The lamp of a greenhouse robot has a long quartz window in its underside. Its two long edges must be held in and kept tight against damp. One part per edge, 200 a year.

Distances run outward from the lamp's centre line, heights down from its underside. The aluminium housing (6063) is 816 mm long and its side is at 33 mm. A rebate 5 mm deep reaches out to 26.2 mm. In it lies the pane, 2 mm thick, with its edge in a silicone strip of U section that covers 21 to 26 mm and is 5.8 mm high when free. The strip's legs should be squeezed by about a fifth. From the rebate to the side the housing is solid and may be tapped M3.

Steel pipes pass 13 mm below the underside; stay at least 8 mm clear of them. The lamp warms up by some 25 K in each run.

If the part lies flat on the housing, the rebate sets the squeeze: the strip goes from 5.8 to 5 mm, so its two legs shrink from 3.8 to 3 mm, about a fifth. No one has to judge a screw's tightness. A plain flat bar is enough, sawn from 12 × 3 mm stock and drilled.

It runs from 20.5 to 32.5 mm, so it covers the whole strip and stays inside the housing's side. The screws sit at 29.5 mm, in the middle of the solid land, and so 3 mm from the bar's outer edge. Eleven of them, 78 mm apart, spread the pressure along 816 mm.

With button heads of 1.7 mm the bar takes 4.7 mm below the lamp and leaves over 8 mm to the pipes. It is of the housing's own alloy, so both grow alike when warm and the screws aren't dragged sideways. Anodising protects it from the damp.

The model, in FreeCAD:

```python
"""Glazing bar. Presses the window's seal into the rebate. Origin: on the line of its screws; y points away from the pane."""

import FreeCAD as App
import Part
from FreeCAD import Vector

M3_CLEAR = 3.4
LAMP_L = 816
GLAZING_W = 12
GLAZING_T = 3
GLAZING_EDGE = 3
GLAZING_PITCH = 78
GLAZING_SCREWS = 11
GLAZING_X = [(k - (GLAZING_SCREWS - 1) / 2) * GLAZING_PITCH for k in range(GLAZING_SCREWS)]

bar = Part.makeBox(LAMP_L, GLAZING_W, GLAZING_T, Vector(-LAMP_L / 2, GLAZING_EDGE - GLAZING_W, -GLAZING_T))
holes = [Part.makeCylinder(M3_CLEAR / 2, GLAZING_T + 2, Vector(x, 0, -GLAZING_T - 1)) for x in GLAZING_X]
bar = bar.cut(holes)

result = bar
Part.show(result)
```
